Two of these parts, one turned over about x, close round a pair of vacuum flanges and wedge them together; we need 200,000 a year, for room air and 150 C bake-outs, at most 20 mm wide along the tube. From the bore's axis, with z toward the crown, a 3 x 16 mm dowel at x 28.5, z 7.3 holds a link 2.66 mm thick and 9 mm wide, which pulls with 1,990 N, and another at x -31.5, z 7.3 holds a bolt eye 5.2 mm thick and 8.5 mm across, which pulls with 1,800 N; on the opposite part the M5 bolt swings in from the end and its 11 mm washer bears at z 12.8, and must stay there until the nut is 0.8 mm slack. The flanges have 40 mm rims, 28 mm tubes and 15 degree backs, measure 11.0 mm over the rims at first and 9.7 to 9.9 mm when seated, and push back with 3,790 N.

The part has to wedge, hinge and take the bolt both as upper and as lower half, so one shape carries every feature. Die-cast A380 bears the bake-out, where zinc would creep. It draws toward the open side, so groove and slots need no slides.

The groove has 15 degree flanks, 9.8 mm apart at the rim. They bear to 48 degrees each side of the crown, then flare to about 11.2 mm to pass the 11.0 mm stack. The root, 43 mm across, clears the rims by at least 1.3 mm and leaves a 5.25 mm back.

The split face stands 1.7 mm off centre, so a pair has 3.4 mm to close. The link's slot is shaved parallel at 2.8 mm. The fork widens from about 5.6 to 6.4 mm for draft, and lips 0.9 mm high hold the washer. Pin holes are reamed to 2.975 mm for a press fit. A full-hand pull will yield the casting locally at the lands' ends.

CAD program (CadQuery, mm):

```python
"""Clamp half."""

from math import cos, radians, sin, tan
import cadquery as cq

FLANGE_D = 40
GROOVE_W = 9.8  # at the flanges' rim
FLANK = 15
BORE_D = 32
ROOT_D = 43
ROOT_R = 1.8
LAND_ANGLE = 48  # the flanks bear this far to each side of the crown; the lands end radially
RAMP_ANGLE = 2
END_ANGLE = 87  # just past the split face
RELIEF = 0.4  # the flanks stand back by this at the ramp's foot,
END_RELIEF = 0.7  # and by this at the split face, to pass flanges whose O-ring is not yet squeezed
RING_D = 53.5
THICK = 16.5  # at the split face
SPLIT_Z = 1.7  # half the gap between the halves when they sit on flanges
FACE_DRAFT = 1
DRAFT = 2
EDGE_R = 1
MOUTH_R = 1.5
EAR_R = 5.6
EAR_SLOPE = 12
EAR_BLEND = 5
HINGE_X = 28.5
PIVOT_X = -31.5
PIN_Z = SPLIT_Z + EAR_R
LUG_X = -38
LUG_Z = 12.8
LUG_BLEND = 2
LIP_R = 1.1
LIP_H = 0.9  # the lips keep the washer on the fork until the nut is a turn loose,
LIP_SLOPE = 30  # and it then rides over them
SEAT_D = 11.2  # room for the washer behind the lips
FORK_W = 5.5
FORK_X = -26
SLOT_W = 2.8  # parallel, so that the link guides the halves
SLOT_X = 23.2  # at the split face
SLOT_LEAN = 3
SLOT_R = 0.4
EJECTOR_D = 3
EJECTOR_DEPTH = 0.15
EJECTOR_X = 25
EJECTOR_Y = 5.3
PIN_HOLE = 2.975  # reamed undersize, to stay tight when the casting is hot
HOLE_SINK = 3.3


def slope(angle):
    return tan(radians(angle))


def polar(start, distance, angle):
    """The point at a distance and angle from another."""
    return (start[0] + distance * cos(radians(angle)), start[1] + distance * sin(radians(angle)))


def half_form():
    """The outside of a half: lug with its lip, ring and ear, with drafted faces and rounded rims."""
    lip_z = LUG_Z + LIP_H - LIP_R
    lip_x = LUG_X + (lip_z - SPLIT_Z) * slope(DRAFT) + LIP_R
    hinge = (HINGE_X, PIN_Z)
    nose_top = polar(hinge, EAR_R, 90 - EAR_SLOPE)
    back = polar(nose_top, HINGE_X / 2, 180 - EAR_SLOPE)
    back_middle = polar(nose_top, HINGE_X / 4, 180 - EAR_SLOPE)
    lip = (lip_x, lip_z)
    lip_start = polar(lip, LIP_R, 90 - LIP_SLOPE)
    lip_end = polar(lip, LIP_R, 180 - DRAFT)
    ramp_x = lip_start[0] + (lip_start[1] - LUG_Z) / slope(LIP_SLOPE)
    end = polar(lip_end, LUG_Z, -90 - DRAFT)

    ring = cq.Workplane("XZ", origin=(0, THICK, 0)).circle(RING_D / 2).extrude(2 * THICK)
    form = (
        cq.Workplane("XZ", origin=(0, THICK, 0))
        .moveTo(HINGE_X + EAR_R, PIN_Z)
        .threePointArc(polar(hinge, EAR_R, (90 - EAR_SLOPE) / 2), nose_top)
        .lineTo(*back)
        .lineTo(0, LUG_Z)
        .lineTo(ramp_x, LUG_Z)
        .lineTo(*lip_start)
        .threePointArc(polar(lip, LIP_R, 90), lip_end)
        .lineTo(*end)
        .lineTo(HINGE_X + EAR_R, end[1])
        .close()
        .extrude(2 * THICK)
        .union(ring)
    )
    for x, z, radius in (
        (-RING_D / 2, LUG_Z, LUG_BLEND),
        (back_middle[0], back_middle[1], EAR_BLEND),
        (ramp_x, LUG_Z, LIP_H / 2),
    ):
        form = form.edges("|Y").edges(cq.selectors.NearestToPointSelector((x, 0, z))).fillet(radius)

    low = THICK / 2 + (RING_D + SPLIT_Z) * slope(FACE_DRAFT)
    high = THICK / 2 - (RING_D - SPLIT_Z) * slope(FACE_DRAFT)
    drafted = (
        cq.Workplane("YZ", origin=(-RING_D, 0, 0))
        .polyline([(-low, -RING_D), (low, -RING_D), (high, RING_D), (-high, RING_D)])
        .close()
        .extrude(2 * RING_D)
    )
    seat = cq.Solid.makeCone(
        SEAT_D / 2, SEAT_D / 2 + LIP_R / slope(LIP_SLOPE), LIP_R, cq.Vector(PIVOT_X, 0, LUG_Z)
    )
    return (
        form.intersect(drafted)
        .faces("<Y or >Y")
        .edges()
        .filter(lambda e: e.Center().z > 0)
        .fillet(EDGE_R)
        .cut(cq.Workplane(obj=seat))
    )


def underside():
    """The room under a half: the gap, the bore and the round of the ear's nose."""
    bore = cq.Workplane("XZ", origin=(0, 2 * THICK, 0)).circle(BORE_D / 2).extrude(4 * THICK)
    return (
        cq.Workplane("XZ", origin=(0, 2 * THICK, 0))
        .moveTo(HINGE_X, SPLIT_Z)
        .threePointArc(polar((HINGE_X, PIN_Z), EAR_R, -45), (HINGE_X + EAR_R, PIN_Z))
        .lineTo(RING_D, PIN_Z)
        .lineTo(RING_D, -RING_D)
        .lineTo(-RING_D, -RING_D)
        .lineTo(-RING_D, SPLIT_Z)
        .close()
        .extrude(4 * THICK)
        .union(bore)
        .edges("|Y")
        .edges(cq.selectors.BoxSelector((-BORE_D / 2, -1, 0), (BORE_D / 2, 1, BORE_D / 2)))
        .fillet(MOUTH_R)
    )


def groove_section(angle=0, relief=0):
    """The groove's section at an angle from the crown."""
    flank = [(d / 2, GROOVE_W / 2 + relief + (FLANGE_D - d) / 2 * slope(FLANK)) for d in (ROOT_D + relief, BORE_D - 2)]
    points = flank + [(r, -y) for r, y in reversed(flank)]
    section = cq.Wire.makePolygon([cq.Vector(r, y, 0) for r, y in points], close=True)
    section = section.fillet2D(ROOT_R, [v for v in section.Vertices() if v.X > BORE_D / 2])
    return section.rotate(cq.Vector(0, 0, 0), cq.Vector(0, 1, 0), angle - 90)


def groove_end():
    """The room beyond a land: a ramp that starts inside the groove, then a flare to the split face."""
    foot = LAND_ANGLE + RAMP_ANGLE
    ramp = cq.Solid.makeLoft(
        [groove_section(LAND_ANGLE - RAMP_ANGLE / 4, -RELIEF / 4), groove_section(foot, RELIEF)]
    )
    flare = cq.Solid.makeLoft(
        [groove_section(foot + (END_ANGLE - foot) * k / 4, RELIEF + (END_RELIEF - RELIEF) * k / 4) for k in range(5)]
    )
    return cq.Workplane(obj=ramp).union(cq.Workplane(obj=flare))


def pin_hole():
    """A pin's hole through both faces, with its 90 degree countersinks."""
    y = THICK / 2 - EAR_R * slope(FACE_DRAFT)
    r, sink_r = PIN_HOLE / 2, HOLE_SINK / 2
    foot = y - (sink_r - r)
    return (
        cq.Workplane()
        .polyline(
            [
                (0, -THICK),
                (sink_r, -THICK),
                (sink_r, -y),
                (r, -foot),
                (r, foot),
                (sink_r, y),
                (sink_r, THICK),
                (0, THICK),
            ]
        )
        .close()
        .revolve(360, (0, 0, 0), (0, 1, 0))
    )


machined = True

half = half_form().cut(underside())

# Groove, relieved toward both ends
groove = cq.Solid.revolve(groove_section(), [], 360, cq.Vector(0, 0, 0), cq.Vector(0, 1, 0))
half = half.cut(cq.Workplane(obj=groove))
for turn in (0, 180):
    half = half.cut(groove_end().rotate((0, 0, 0), (0, 0, 1), turn))

# Fork for the bolt
fork_h = LUG_Z + LIP_R - SPLIT_Z
spread = 2 * fork_h * slope(DRAFT)
fork = (
    cq.Workplane(origin=(FORK_X - THICK / 2, 0, SPLIT_Z))
    .slot2D(THICK + spread, FORK_W + spread)
    .workplane(offset=fork_h)
    .slot2D(THICK, FORK_W)
    .loft(ruled=True)
)
half = half.cut(fork)

ejectors = (
    cq.Workplane(origin=(0, 0, SPLIT_Z - EJECTOR_DEPTH))
    .rarray(2 * EJECTOR_X, 2 * EJECTOR_Y, 2, 2)
    .circle(EJECTOR_D / 2)
    .extrude(2 * EJECTOR_DEPTH)
)
half = half.cut(ejectors)

if machined:
    # Slot for the link
    slot = (
        cq.Workplane()
        .box(THICK, SLOT_W, 2 * THICK, centered=(False, True, True))
        .edges("|Z")
        .fillet(SLOT_R)
        .rotate((0, 0, 0), (0, 1, 0), SLOT_LEAN)
        .translate((SLOT_X, 0, SPLIT_Z))
    )
    half = half.cut(slot)
    for x in (PIVOT_X, HINGE_X):
        half = half.cut(pin_hole().translate((x, 0, PIN_Z)))

result = half
```
